Each of a transformer's three coils is held upright between steel yoke clamps by four supports below and four above, 4,800 a year, which carry its weight and the end thrust of a 24 kA short circuit while hot oil flows past. The gap from coil to clamp is 68 mm; measured from the limb's middle, the supports are centred 97 to either side and 130 in front or 140 behind, the clamp's flange covers 110 to 180, and the three windings lie at radii of 125 to 144, 162 to 177 and 182 to 197, but at the rear they are drawn out over copper bars, the inner one by up to 19 and the outer two by up to 29. Core steel reaches 65 sideways there, copper bars at the rear reach 57, and the outer two windings are at 10 kV against an earthed clamp.

The support works as a strut and as an insulator, in oil. Densified wood is strong in compression and insulates once it is soaked, and a plain block can be sawn to length from strip.

Its height is the 68 mm gap, and that is also the distance along its surface from the 10 kV windings to the earthed clamp.

In plan it is 60 × 100. The 100 run outward, so that one block bears on all three windings and none can shift alone under a fault. The 60 put its inner side 67 from the limb's middle, 2 clear of the core steel and 10 clear of the copper bars. The clamp's flange bears on 60 × 70 = 4,200 mm² of it.

Four such blocks cover only part of the coil's end, so the oil ducts between the windings stay open elsewhere. The fault's thrust still has to be confirmed by test.

The model, in build123d:

```python
"""Coil block. The origin is the middle of its underside, not the limb's middle; x runs sideways and y outward from the core."""

from build123d import *

PACKETS = ((220, 33), (200, 56), (170, 77), (130, 94), (80, 107))  # strip width, half the stack: 1.61 T at 12.8 V a turn
WINDOW_H = 560
YOKE_H = PACKETS[0][0]
FOOT_PAD_T = 8
BEAM = (200, 70, 8)
BEAM_OUTER = WINDOW_H / 2 + YOKE_H + FOOT_PAD_T
BEAM_INNER = BEAM_OUTER - BEAM[0]
COIL_H = 480
BLOCK = (60, 100)
CUT = Mode.SUBTRACT
THROUGH = (-4000, 4000)
XY = Plane.XY
CENTRE = [(0, 0)]


def about(size, middle=0):
    return middle - size / 2, middle + size / 2


def mid(span):
    return (span[0] + span[1]) / 2


def raise_sketch(sketch, span, plane, mode):
    extrude(plane.offset(min(span)) * sketch, abs(span[1] - span[0]), dir=plane.z_dir, mode=mode)


def block(xs, ys, zs, r=0, at=CENTRE, plane=XY, mode=Mode.ADD):
    with BuildSketch() as outline:
        with Locations(*[(x + mid(xs), y + mid(ys)) for x, y in at]):
            size = abs(xs[1] - xs[0]), abs(ys[1] - ys[0])
            RectangleRounded(*size, r) if r else Rectangle(*size)
    raise_sketch(outline.sketch, zs, plane, mode)


def rounds(d, span, at=CENTRE, plane=XY, mode=Mode.ADD):
    with BuildSketch() as circles:
        with Locations(*at):
            Circle(d / 2)
    raise_sketch(circles.sketch, span, plane, mode)


def holes(d, at=CENTRE, span=THROUGH, plane=XY):
    rounds(d, span, at, plane, CUT)


def flat(wide, high, thick, hole=0, at=CENTRE, r=0):
    """A plain plate or flat bar standing on z = 0."""
    with BuildPart() as plate:
        block(about(wide), about(high), (0, thick), r)
        if hole:
            holes(hole, at)
    return plate.part


result = flat(*BLOCK, BEAM_INNER - COIL_H / 2)
```
